Twenty covers a year for the back of a robot's wrist, splash-proof. Datum: the wrist's cross axis; y backward, x to the left, z up, mm.

The wrist's rear face is at y 26 and spans x ±51, z ±26. Its opening is x -42 to 25, z ±22, and within z ±15 it reaches x -46. A bore of 46 mm round x 0 widens it there to z ±23. M3 threads, 7.5 deep, lie at x -45.5 and 28.5, z ±20.

Three things stand out of the opening. A motor, 22 across, is centred on x -28.8 and ends at y 69. A slip ring, 12.5 across, is centred on x 0 and ends at y 59.5; over its last 7 mm it has a lug 8 wide toward the right. In front of it, also on x 0, the gripper's motor, 22 across, ends at y 35, and the slip ring's rotor on it, 20 across, at y 39.5. These two turn, so the cables must stay off them. Your cover must keep the slip ring from turning. Loose cables inside need fixing points for ties.

The wrist swings 90° each way in the forearm, so stay within 77 of the axis and between x ±52.

The motor reaches y 69. A box that covers it to y 72 would have its corners √(72² + 26²) = 76.6 mm from the axis, hardly inside the limit of 77. So the box ends at y 63, and only a dome of 28 mm goes on to y 72 over the motor. Its edge passes about 73 mm from the axis. Inside, the dome clears the motor by 1 mm all round and at the end.

The hood is milled from a 6061-T6 block. The room inside matches the main part of the wrist's opening, with 4.5 mm corners for the cutter. The side walls are 8 mm thick because the four long M3 screws run through them; top and bottom are 4 mm and the back 2.5 mm.

A split ring stands on the inside of the back. Its bore is 12.75 mm and its slot 8.4 mm wide, so it takes the slip ring's lug like a fork. Four countersunk M2.5 threads, two in the top and two in the left side, hold the cable ties.

The face toward the wrist is flat and has no groove for a seal, so it is bedded on silicone sealant all round. The M2.5 threads run through into the room: their screws are set in sealant too, and none may be left out.

The part in OpenSCAD (millimetres):

```openscad
// Wrist hood.

$fn = 96;
eps = 0.01;

M3_CLEARANCE = 3.4;
M3_COUNTERBORE = 5.9;

WRIST_H = 26;
WRIST_ROOM = [-42, 25, 22];
HOOD_X = [-50, 33];
HOOD_Y = 63;
HOOD_SCREWS = [for (x = [-45.5, 28.5], z = [-20, 20]) [x, z]];
HOOD_DOME_D = 28;
HOOD_DOME_Y = 72;  // over the roll motor's end
HOOD_TOP_SCREWS = [[-38, 55], [-1, 55]];
HOOD_SIDE_SCREWS = [[40, 14], [53, 14]];
ROLL_MODULE = 0.8;
ROLL_TEETH = [54, 18];
ROLL_MOTOR_X = -ROLL_MODULE * (ROLL_TEETH[0] + ROLL_TEETH[1]) / 2;
CAPSULE_D = 12.5;

h = WRIST_H;
floor_y = HOOD_Y - 2.5;

// Extrudes an (x, z) profile between two levels of y.
module prism_y(low, high) {
    translate([0, high, 0])
        rotate([90, 0, 0])
            linear_extrude(high - low)
                children();
}

// Holes go down from z = 0 of their place.
module drilled(d, depth) {
    translate([0, 0, -depth])
        cylinder(d = d, h = depth + eps);
}

module flared(d, mouth) {
    depth = (mouth - d) / 2;
    translate([0, 0, -depth])
        cylinder(r1 = d / 2, r2 = mouth / 2 + eps, h = depth + eps);
}

module sunk_tapped(m, depth) {
    drilled(m, depth);
    flared(m, 2.24 * m);
}

module wrist_room() {
    r = 4.5;
    right = WRIST_ROOM[0];
    left = WRIST_ROOM[1];
    high = WRIST_ROOM[2];
    offset(r = r)
        translate([right + r, -high + r])
            square([left - right - 2 * r, 2 * (high - r)]);
}

module shell() {
    translate([HOOD_X[0], 0, 0])
        rotate([90, 0, 90])
            linear_extrude(HOOD_X[1] - HOOD_X[0])
                polygon([
                    [h, h], [floor_y, h], [HOOD_Y, h - 2.5],
                    [HOOD_Y, -h + 2.5], [floor_y, -h], [h, -h]
                ]);
}

module dome() {
    translate([ROLL_MOTOR_X, HOOD_Y - 1, 0])
        rotate([-90, 0, 0])
            rotate_extrude()
                polygon([
                    [0, 0],
                    [HOOD_DOME_D / 2, 0],
                    [HOOD_DOME_D / 2, HOOD_DOME_Y - HOOD_Y],
                    [HOOD_DOME_D / 2 - 1, HOOD_DOME_Y - HOOD_Y + 1],
                    [0, HOOD_DOME_Y - HOOD_Y + 1]
                ]);
}

// a fork keeps the slip ring from turning
module fork() {
    prism_y(floor_y - 9, floor_y + eps)
        difference() {
            circle(d = CAPSULE_D + 6);
            circle(d = CAPSULE_D + 0.25);
            square([2 * CAPSULE_D, 2 * 4.2], center = true);
        }
}

module hood() {
    difference() {
        union() {
            difference() {
                union() {
                    shell();
                    dome();
                }
                prism_y(h - eps, floor_y)
                    wrist_room();
                translate([ROLL_MOTOR_X, floor_y, 0])
                    rotate([90, 0, 0])
                        drilled(HOOD_DOME_D - 4, HOOD_DOME_Y - 2 - floor_y);
            }
            fork();
        }

        for (p = HOOD_SCREWS)
            translate([p[0], HOOD_Y, p[1]])
                rotate([-90, 0, 0]) {
                    drilled(M3_CLEARANCE, HOOD_Y - h + eps);
                    drilled(M3_COUNTERBORE, 3);
                }

        // they hold cable ties inside, which aren't drawn
        for (p = HOOD_TOP_SCREWS)
            translate([p[0], p[1], h])
                sunk_tapped(2.5, h - WRIST_ROOM[2] + 1);

        for (p = HOOD_SIDE_SCREWS)
            translate([HOOD_X[1], p[0], p[1]])
                rotate([0, 90, 0])
                    sunk_tapped(2.5, HOOD_X[1] - WRIST_ROOM[1] + eps);
    }
}

hood();
```
